This is the turning floor of a plate-handling robot. It carries two columns on a bearing. Sizes in mm; z = 0 is the deck on which the columns stand, x and y run from the axis.

1. Bearing: inner ring bore 55, outside 85, top at z = -14, eight M5 threads on a 65 circle. The outer ring stands still.
2. Fixed gear and base reach up to z = -13.5. Gear and bearing lie in a well of 149 radius in the base, which must stay dry.
3. Columns: M5 threads in their feet at (-84, -56.5), (-84, 35.5), (-159.5, -34), (-159.5, 17), and the same turned half round.
4. A 48 slip ring turns in the centre; its wires run to both columns below deck level. Its fork straddles the head of an M3 screw in the turning floor at (-13.8, 33.3), which takes it along.
5. Motor plate 34 × 46 at (129.8, -13.6), underside at z = -5.5, four M3 screws at 26 × 38; its 30 pinion passes down.
6. M6 bench bolts lie underneath, at radius 167.
7. Spills land between the columns, up to 77 each side of the axis. A splash ring, 116 inside and 124 outside, is glued in at z = -5.5 and stands 3 above the deck, with its wire notches sealed. A fixed nest, 150 across, covers it; the nest's underside is at z = 1.5, and the ring reaches up into a groove in it, 112 inside, 128 outside and 2.5 deep.
8. 200 yearly.

Bearing seat, column seats and motor seat must stay true to one another, so the part is milled from 6061 plate and powder-coated with the seats masked.

The disc is 356 mm across and 12.5 mm thick, which leaves 1 mm over the gear. Below it a 78 mm hub rests on the inner ring alone, and a 54.98 mm spigot centres it in the bore.

A tray and grooves 5.5 mm deep take the wires and the bearing screws' heads, and a pocket of the same depth takes the motor plate. A 35 mm hole passes the pinion. The column screws are counterbored from below.

Between the columns a channel 2.5 mm deep runs out at both rims. It stops at a raised island of 80 mm radius, so a spill lies below the mouths of the wire grooves. What lands on the island itself would run into the tray; the splash ring dams it off. Small holes drain the grooves near the rim.

Two 11 mm holes pass the bench bolts as the table is turned over each in turn.

The part in build123d (millimetres):

```python
"""Turntable."""

import math
from build123d import *

BOLT_R = 167
SEAT_Z = 13
DUCT_W = 8
BEARING_D, BEARING_H, BEARING_CIRCLES, ROLLER_R = (55, 120), 15, (32.5, 52.5), 42.5
GEAR_M = 1.5
GEAR_TEETH = 156
TURN_TEETH = 18
SLIP_D = (34, 48)
FORK = 36
FORK_ANGLE = 112.5
SPLASH_R = (58, 62)
DECK, TABLE_R, TABLE_T, PASSAGE, CHANNEL_DEEP, RING_R, ACCESS_ANGLE = 42, 178, 12.5, 77, 2.5, 80, -39
TRAY_Z, GROOVE_Y, GROOVE_X, GROOVE_END, TURN_ANGLE = -5.5, -16, -96, -168, -6
TURN_MOTOR = (36, 95)
COLUMN_SINK = 5.5
MOTOR_PLATE = (34, 46)
MOTOR_PLATE_HOLES = (26, 38)
COLUMN_BOLTS = [(-84, -56.5), (-84, 35.5), (-159.5, -34), (-159.5, 17)]
CUT = Mode.SUBTRACT
DOWN = (Align.CENTER, Align.CENTER, Align.MAX)
WAYS = {"+X": (0, 90, 0), "-X": (0, -90, 0), "+Y": (-90, 0, 0), "-Y": (90, 0, 0), "+Z": (0, 0, 0), "-Z": (180, 0, 0)}


def facing(way, level, points):
    """Places on a face that looks that way; points give the other two coordinates."""
    k = "XYZ".index(way[1])
    return [Location((*p[:k], level, *p[k:]), WAYS[way]) for p in points]


def polar(r, angle):
    return r * math.cos(math.radians(angle)), r * math.sin(math.radians(angle))


def ring(r, count, start=0):
    return [polar(r, start + 360 * k / count) for k in range(count)]


def grid(size, at=(0, 0)):
    return [(at[0] + i * size[0] / 2, at[1] + j * size[1] / 2) for i in (-1, 1) for j in (-1, 1)]


def about(middle, size):
    return middle - size / 2, middle + size / 2


def both(points):
    return [*points, *((-x, -y) for x, y in points)]


def span(xs, ys, r=0, mode=Mode.ADD):
    """A rectangle between limits, in the open sketch."""
    with Locations((sum(xs) / 2, sum(ys) / 2)):
        size = abs(xs[1] - xs[0]), abs(ys[1] - ys[0])
        RectangleRounded(*size, r, mode=mode) if r else Rectangle(*size, mode=mode)


def disc(d, zs, mode=Mode.ADD, at=(0, 0)):
    with Locations((*at, sum(zs) / 2)):
        Cylinder(d / 2, abs(zs[1] - zs[0]), mode=mode)


def holes(places, d, depth, bore=None, sink=0):
    """Holes into the face at places; bore: a counterbore's diameter and depth; sink: a countersink's diameter."""
    with Locations(*places):
        Cylinder(d / 2, depth, align=DOWN, mode=CUT)
        if bore:
            Cylinder(bore[0] / 2, bore[1], align=DOWN, mode=CUT)
        if sink:
            Cone(0, sink / 2, sink / 2, align=DOWN, mode=CUT)


TURN_AT = polar(GEAR_M * (GEAR_TEETH + TURN_TEETH) / 2, TURN_ANGLE)
PLATE_BOLTS = grid(MOTOR_PLATE_HOLES, TURN_AT)
HUB_Z, FORK_AT = SEAT_Z + BEARING_H - DECK, polar(FORK, FORK_ANGLE)

with BuildPart() as table:
    disc(2 * TABLE_R, (-TABLE_T, 0))
    fillet(table.edges().sort_by(Axis.Z)[-1], 4)
    disc(2 * ROLLER_R - 7, (HUB_Z, -TABLE_T))  # bears on the inner ring alone
    disc(BEARING_D[0] - 0.02, (HUB_Z - 2, HUB_Z))
    with BuildSketch() as channel:
        Rectangle(2 * PASSAGE, 3 * TABLE_R)
        Circle(RING_R, mode=CUT)
        fillet([v for v in channel.vertices() if abs(v.Y) < RING_R], 6.5)
    extrude(amount=-CHANNEL_DEEP, mode=CUT)
    with BuildSketch():  # ways for the wires
        Circle(SPLASH_R[1] + 0.1)
        with PolarLocations(0, 2):
            span((GROOVE_END, 0), about(GROOVE_Y, DUCT_W), 3.5)
        span(about(GROOVE_X, DUCT_W), (-84, 88), 3.5)
        span(about(TURN_AT[0], MOTOR_PLATE[0] + 2), about(TURN_AT[1], MOTOR_PLATE[1] + 2), 3.5)
    extrude(amount=TRAY_Z, mode=CUT)
    disc(SLIP_D[1] + 1, (-DECK, 0), CUT)
    disc(TURN_MOTOR[0] - 1, (-TABLE_T, 0), CUT, TURN_AT)
    holes(facing("+Z", 0, both([(GROOVE_END + DUCT_W / 2, GROOVE_Y)])), 4, TABLE_T)  # the wire ways drain outside the base's well
    holes(facing("-Z", -TABLE_T, both(COLUMN_BOLTS)), 5.5, TABLE_T, (9.5, COLUMN_SINK))
    holes(facing("+Z", 0, ring(BEARING_CIRCLES[0], 8)), 5.5, DECK)
    holes(facing("+Z", 0, [FORK_AT, *PLATE_BOLTS]), 3, DECK)
    holes(facing("+Z", 0, ring(BOLT_R, 2, ACCESS_ANGLE)), 11, TABLE_T)  # the bench bolts go in through these

result = table.part
```
